- Carries the steered nose wheel and steering servo of a 650 g model cart, and ties two front struts to the keel.
- Datum: middle of the rear lower edge; x forward along the underside, z square to it. The underside climbs 15 degrees forward.
- Keel: flat against x = 0, with M3 screws at y ±15, z 8.
- Kingpin: M4, square to the underside at x 63, in a bush 5.9 mm across and 8.4 mm long between washers.
- Struts: 5 mm tubes at y ±22.5, ending at x 41, z 34. Their upper ends lean back 20 degrees from z.
- Servo: body 22.8 x 12.2 mm, lug holes 28 mm apart, shaft pointing down at x 16.
- A cap covers the kingpin. Its 12.6 mm spigot carries an O-ring, 15.5 mm across when fitted, with 1.5 mm cord that works in a 1.2 mm gap.
- Landing: 30 N straight up through the axle at x 68, z -42.
- 150 a year.

Servo, kingpin and struts all need fixed places, so one PETG print holds them. It is printed on its underside, so the layers run along the neck that bends in a landing. That neck is 16 x 11 mm. The 30 N puts about 1,000 N mm on its 323 mm³, or 3 MPa.

The kingpin's bore is reamed to 6 mm in a land 8 mm long. The bush is 0.4 mm longer, so tightening the nut does not lock the fork.

Above the land, a 15 mm bore gives the O-ring its 1.2 mm gap. A 20 degree lead-in opens it to 16.2 mm with rounded edges, so the ring is not cut going in.

Two posts take the struts in sockets 5.3 mm across. The servo's lugs rest on the 5 mm floor, and slots underneath keep its two nuts from turning.

The part in CadQuery (millimetres):

```python
"""Nose housing."""

from math import radians, tan
import cadquery as cq

M2_CLEAR = 2.4
INSERT_D = 4
INSERT_DEPTH = 7
PLAY = 0.4
KEEL_L = 100
FRAME_W = 54
TOP_Z = 171
TOP_T = 9
MAST_T = 10
BEND_X, BEND_R, PRONG_L, SLOPE = 91, 16, 22, 55
STRUT_L = 75
STRUT_Y = 22.5
SOCKET_D = 5.3
SOCKET_L = 10
NOSE_Z, RAKE, NOSE_W, NOSE_RAIL = 52, 15, 47, 11
NOSE_FLOOR, NOSE_WALL, CORNER_W, CORNER_H, NECK_W = 5, 4, 13, 14.4, 16
BEAM_X, BEAM_T, POST_X, POST_W, POST_T, POST_TOP = 38, 8, 41, 9.5, 9, 20
KINGPIN_X = 63
HEAD_D = 24
HEAD_H = 13
KINGPIN_L = 8
CAP_SEAT = 15
NUT_SLOT = 1.8
LEAD_IN_L = 1.6
LEAD_IN_ANGLE = 20
LEAD_IN_R = 0.4
SERVO_L = 22.8
SERVO_W = 12.2
SERVO_OFFSET = 5.4
SERVO_HOLES = 28
BUSH_HOLE = 6
STEER_X = 16
NOSE_SCREW = (15, 8)
SIDES = (-1, 1)  # right, left
ON_BASE = (True, True, False)
FROM_CORNER = (False, True, False)
NOSE_X = MAST_T + KEEL_L


def lift(height):
    return cq.Location((0, 0, height))


def to_front(start, end):
    """From the middle of a post's leg to its front face."""
    along = (end - start).normalized()
    return cq.Vector(-along.y, along.x) * (POST_W / 2)


NOSE_AT = cq.Location((NOSE_X, 0, NOSE_Z), (0, -RAKE, 0))
SLOPE_AT = cq.Location((BEND_X, 0, TOP_Z - TOP_T / 2), (0, 90 + SLOPE, 0))
STRUTS_AT = [SLOPE_AT * cq.Location((0, side * STRUT_Y, PRONG_L - SOCKET_L)) for side in SIDES]

mouths = [NOSE_AT.inverse * strut * lift(STRUT_L - SOCKET_L) for strut in STRUTS_AT]
places = [(mouths[0] * lift(down)).toTuple()[0] for down in (0, POST_TOP)]
top, knee = [cq.Vector(x, z) for x, _, z in places]
foot = cq.Vector(POST_X, -2)
upper, lower = to_front(top, knee), to_front(knee, foot)
half = POST_W / 2
bend = (upper + lower) * (half**2 / (half**2 + upper.dot(lower)))
front, back = knee + bend, knee - bend

# two posts take the struts
posts = (
    cq.Workplane("XZ", origin=(0, STRUT_Y, 0))
    .polyline([top + upper, front, foot + lower, foot - lower, back, top - upper])
    .close()
    .extrude(POST_T / 2, both=True)
    .edges(cq.selectors.NearestToPointSelector((front.x, STRUT_Y, front.y)))
    .fillet(BEND_R + half)
    .edges(cq.selectors.NearestToPointSelector((back.x, STRUT_Y, back.y)))
    .fillet(BEND_R - half)
    .faces("|Y")
    .edges()
    .chamfer(0.6)
    .cut(cq.Workplane("XY").box(200, 200, 10, centered=ON_BASE).translate((0, 0, -10)))
    .mirror("XZ", union=True)
)

rail_y = (NOSE_W - NOSE_WALL) / 2
corner_y = (NOSE_W - CORNER_W) / 2
nose = (
    cq.Workplane("XY")
    .box(BEAM_X, NOSE_W, NOSE_FLOOR, centered=FROM_CORNER)
    # side rails
    .pushPoints([(0, side * rail_y) for side in SIDES])
    .box(POST_X, NOSE_WALL, NOSE_RAIL, centered=FROM_CORNER)
    # blocks for the keel's screws
    .pushPoints([(0, side * corner_y) for side in SIDES])
    .box(CORNER_W, CORNER_W, CORNER_H, centered=FROM_CORNER)
    .pushPoints([(BEAM_X, 0)])
    .box(BEAM_T, 2 * STRUT_Y, HEAD_H, centered=FROM_CORNER)
    .pushPoints([(BEAM_X, 0)])
    .box(KINGPIN_X - BEAM_X, NECK_W, NOSE_RAIL, centered=FROM_CORNER)
    .pushPoints([(KINGPIN_X, 0)])
    .circle(HEAD_D / 2)
    .extrude(HEAD_H)
    .union(posts)
)

nose = (
    nose.copyWorkplane(cq.Workplane("XY", origin=(KINGPIN_X, 0, HEAD_H)))
    .pushPoints([(0, 0)])
    .cboreHole(BUSH_HOLE, CAP_SEAT, HEAD_H - KINGPIN_L)
)
# lead-in for the cap's O-ring, ISO 3601-2
mouth = CAP_SEAT / 2 + LEAD_IN_L * tan(radians(LEAD_IN_ANGLE))
lead_in = cq.Solid.makeCone(
    CAP_SEAT / 2, mouth, LEAD_IN_L, pnt=cq.Vector(KINGPIN_X, 0, HEAD_H - LEAD_IN_L)
)
nose = (
    nose.cut(cq.Workplane(obj=lead_in))
    .edges("%CIRCLE")
    .edges(
        cq.selectors.BoxSelector(
            (KINGPIN_X - mouth - 1, -mouth - 1, HEAD_H - LEAD_IN_L - 1),
            (KINGPIN_X + mouth + 1, mouth + 1, HEAD_H + 1),
            boundingbox=True,
        )
    )
    .fillet(LEAD_IN_R)
)

# bay for a micro servo
bay = (
    cq.Workplane("XY", origin=(STEER_X + SERVO_OFFSET, 0, 0))
    .box(SERVO_L + PLAY, SERVO_W + PLAY, NOSE_FLOOR, centered=ON_BASE)
    # holds the flats of two M2 nuts
    .pushPoints([(0, 0)])
    .box(SERVO_HOLES + 5.2, 4.3, NUT_SLOT, centered=ON_BASE)
    .rarray(SERVO_HOLES, 1, 2, 1)
    .circle(M2_CLEAR / 2)
    .extrude(NOSE_FLOOR)
)
nose = nose.cut(bay)

inserts = (
    cq.Workplane("YZ")
    .pushPoints([(side * NOSE_SCREW[0], NOSE_SCREW[1]) for side in SIDES])
    .circle(INSERT_D / 2)
    .extrude(INSERT_DEPTH)
)
nose = nose.cut(inserts)

for place in mouths:
    nose = nose.cut(cq.Workplane(cq.Plane(place)).circle(SOCKET_D / 2).extrude(SOCKET_L + PLAY))

for side in SIDES:  # a small hole in each post's foot
    nose = nose.cut(
        cq.Workplane("XZ", origin=(POST_X, side * FRAME_W / 2, NOSE_FLOOR)).circle(1).extrude(side * 3)
    )

result = nose
```
